Body frame of a six-legged walking toy. Datum: central axis, z = 0 at hip level.
- Hip frames turn on upright 4 mm pegs at radius 36 (60°, 180°, 300°) and 31 (0°, 120°, 240°). Their shoulders lie at z 24.2, their tips at 27.6. The frames are 22.5 and 27.1 mm wide and swing ±13° and ±9°.
- A bottom plate lies with its top at z -23.4. It has 5.9 mm holes at radius 37.3, at 30° and every 60° on, 0.8 mm deep, and takes 2.6 mm tapping screws from below, 8 mm long, whose heads bear 1.6 mm under the holes' floors.
- A turntable of radius 34.6 runs with its underside at z 28. It carries the head, whose own underside turns at z 34.4. A gearbox sweeps radius 24 through the middle.
- A ring gear of radius 40.4 seats at z 29.9 and ends at 33.4. Its race, which centres the turntable, reaches down to z 28 at radius 34.8 to 36, with notches at the screws. Six 2.6 mm screws hold it at radius 38, 19° either side of 60°, 180° and 300°.
- Loads: the head presses down with 34 N or lifts with 23 N; a hip pushes up with 37 N.
- Indoor floors, falls from a table. 100,000 a year.

The cage ties the hips, the turntable and the bottom plate together, and it shows, so it is one black ABS moulding.

A 1.7 mm deck has a 25 mm radius opening, 1 mm clear of the gearbox. A raised track 1.4 mm wide at its edge carries the turntable, so friction acts at a small radius. The 1.8 mm collar clears the ring gear by 0.3 mm and hides it.

Six posts run down between the hip frames. They taper from 6.8 to about 5.75 mm to enter the plate's holes. Long cores from above leave walls of about 1.25 mm, so the posts neither sink nor cool slowly; solid plastic remains only round the screw holes. Each core is 43 mm long and 3.4 to 4.3 mm thick. Held at its top only, its tip would bend about 0.5 mm for each 1 MPa that the melt presses harder on one side, and the wall would come out uneven. So each screw hole opens into the hollow above it: in the mould, the hole's pin stands in a socket 2 mm deep in the core's end, and the tip bends only about 0.1 mm.

The hip holes are 4.2 mm, with bosses below the deck that make them 3.3 mm long. Their wide mouths guide the pegs in. Six separate bosses take the ring gear's screws, which hold the head down when it lifts.

CAD program (FreeCAD, mm):

```python
"""Cage."""

import FreeCAD as App
import Part
from FreeCAD import Vector
from math import cos, radians, sin, tan

WALL = 1.8
DRAFT = 1.0
FINE_DRAFT = 0.6  # of the posts; their long cores have 0.55
PLAY = 0.2
LEAD_IN = 0.3
LONG_SCREW = 8
PILOT_D = 2.1
SWING_R = {"A": 36, "B": 31}  # upright hip axes
LEG_ANGLES = {"A": (60, 180, 300), "B": (0, 120, 240)}
HIP_TOP = 24
PEG_D = 4
PEG_SHOULDER_D = 6.6
PEG_LEAD = 0.6
DECK_Z, COLLAR_TOP, COLLAR_R, DECK_OPENING_R = 26, 34, 42.5, 25
POST_R, POST_D, POST_CORE_D, POST_SPIGOT = 37.3, 6.8, 4.3, 0.8
POST_ANGLES = range(30, 360, 60)
BASE_Z = -23.4
TABLE_Z = 28
TABLE_RIB = (1.4, 0.25)
RING_AT = 29.9
RING_BOSS_D = 5.6
RING_SCREWS = [(38, a + side * 19) for a in LEG_ANGLES["A"] for side in (1, -1)]


def polar(length, angle):
    return length * cos(radians(angle)), length * sin(radians(angle))


def post(at, z0, z1, d, draft=FINE_DRAFT):
    """A boss or a cored hole, d across at z0, that narrows by its draft toward z1."""
    height = abs(z1 - z0)
    base = Vector(*at, z0)
    direction = Vector(0, 0, 1 if z1 > z0 else -1)
    if draft:
        return Part.makeCone(d / 2, d / 2 - height * tan(radians(draft)), height, base, direction)
    return Part.makeCylinder(d / 2, height, base, direction)


def bore(at, z0, z1, d, lead=LEAD_IN, draft=0):
    """A cored hole from its mouth at z0, with a lead-in."""
    hole = post(at, z0, z1, d, draft)
    return hole.fuse(post(at, z0, z0 + (lead if z1 > z0 else -lead), d + 2 * lead, 45))


def pilot(at, z0, z1):
    """A cored hole in which a screw forms its thread."""
    return bore(at, z0, z1, PILOT_D + 0.05, draft=DRAFT if abs(z1 - z0) < 10 else FINE_DRAFT)


def lathe(profile):
    """A revolve of (r, z) points about an upright axis."""
    points = [Vector(r, 0, z) for r, z in profile]
    face = Part.Face(Part.makePolygon(points + points[:1]))
    return face.revolve(Vector(0, 0, 0), Vector(0, 0, 1), 360)


def hip_axes():
    return [polar(SWING_R[kind], angle) for kind in "AB" for angle in LEG_ANGLES[kind]]


def make_cage():
    (rib_w, rib_h), rim = TABLE_RIB, COLLAR_R - WALL
    track, floor = TABLE_Z - 0.05, TABLE_Z - 0.05 - rib_h
    top_r = COLLAR_R - 0.15
    part = lathe([
        (DECK_OPENING_R, DECK_Z),
        (COLLAR_R, DECK_Z),
        (top_r, COLLAR_TOP),
        (rim + 0.1 + LEAD_IN, COLLAR_TOP),
        (rim + 0.1, COLLAR_TOP - LEAD_IN),
        (rim, floor),
        (DECK_OPENING_R + rib_w + rib_h, floor),
        (DECK_OPENING_R + rib_w, track),
        (DECK_OPENING_R, track),
    ])
    top_edge = [e for e in part.Edges if isinstance(e.Curve, Part.Circle) and abs(e.Curve.Radius - top_r) < 1e-4]
    part = part.makeFillet(0.8, top_edge)

    for angle in POST_ANGLES:
        at = polar(POST_R, angle)
        part = part.fuse(post(at, DECK_Z, BASE_Z - POST_SPIGOT, POST_D))
        part = part.cut(post(at, RING_AT, BASE_Z + LONG_SCREW + 0.5, POST_CORE_D, 0.55))
        part = part.cut(pilot(at, BASE_Z - POST_SPIGOT, BASE_Z + LONG_SCREW + 1))  # opens into the long core, whose end its pin steadies in the mould
    for screw in RING_SCREWS:
        at = polar(*screw)
        part = part.fuse(post(at, RING_AT, HIP_TOP + 0.6, RING_BOSS_D, 0))
        part = part.cut(bore(at, RING_AT, HIP_TOP, PILOT_D))
    for at in hip_axes():
        part = part.fuse(post(at, DECK_Z, HIP_TOP + 2 * PLAY, PEG_SHOULDER_D, 0))
        part = part.cut(bore(at, HIP_TOP + 2 * PLAY, RING_AT, PEG_D + PLAY, PEG_LEAD))
    return part.removeSplitter()


result = make_cage()
Part.show(result)
```
